This bar spans the glass of a film coater. It pushes block applicators along and carries two pivot blocks for the rod's arms.

- Datum: midway between the four screw threads in the tops of two uprights; x across, y rearward, z up.
- Uprights: M4 threads at x ±189, y ±6.5, screwed from above.
- Pivot blocks sit at x ±170 with their seats at z 10. Each has a shoulder that bears on the bar's front edge at y −12.5, and an M5 screw from above at y −4.5 that reaches 7.4 below the seat.
- An applicator pushes forward on the rear face with up to 85 N, at worst in the middle.
- The bar must not bend by more than 0.1 mm, or the film's edges drift.
- Wet paint and solvent. 200 a year.

A standard flat of 304 stainless, 25 × 10, suits all the seats, so the bar is sawn to 388 and only drilled and tapped. It is passivated, since it is wiped after every film.

The flat lies with its 25 in the direction of the push. Over the 378 between the uprights, 85 N in the middle bends it by 0.04 mm and gives about 8 MPa. Its thickness of 10 brings the pivot blocks to their height, and its straight front edge squares them.

Four 4.5 holes take the upright screws, 5 from the ends. Two M5 threads go right through, so they can be tapped without a blind bottom in stainless.

The model, in FreeCAD:

```python
"""Crossbar."""

import FreeCAD as App
import Part
from FreeCAD import Vector

SIDES = (-1, 1)  # left, right
M4 = 4
M5 = 5
CLEARANCE = {3: 3.4, 4: 4.5, 5: 5.5, 6: 6.6, 8: 9}  # ISO 273, medium
YOKE_Y = 149
YOKE_W = 35
UPRIGHT_X = 189
CROSSBAR_L, CROSSBAR_W, CROSSBAR_T, CROSSBAR_PITCH = 388, 25, 10, 13
BLOCK_X = 170
BLOCK_L = 60
BLOCK_SCREW = 43
CARRIAGE_REAR = YOKE_Y + YOKE_W
CROSSBAR_Y = CARRIAGE_REAR - CROSSBAR_W / 2
BLOCK_Y = CARRIAGE_REAR - BLOCK_L

bar = Part.makeBox(CROSSBAR_L, CROSSBAR_W, CROSSBAR_T, Vector(-CROSSBAR_L / 2, -CROSSBAR_W / 2, 0))

holes = []
for s in SIDES:
    for y in (-CROSSBAR_PITCH / 2, CROSSBAR_PITCH / 2):
        holes.append(Part.makeCylinder(CLEARANCE[M4] / 2, CROSSBAR_T + 2, Vector(s * UPRIGHT_X, y, -1)))
    holes.append(
        Part.makeCylinder(M5 / 2, CROSSBAR_T + 2, Vector(s * BLOCK_X, BLOCK_Y + BLOCK_SCREW - CROSSBAR_Y, -1))
    )

result = bar.cut(holes)
Part.show(result)
```
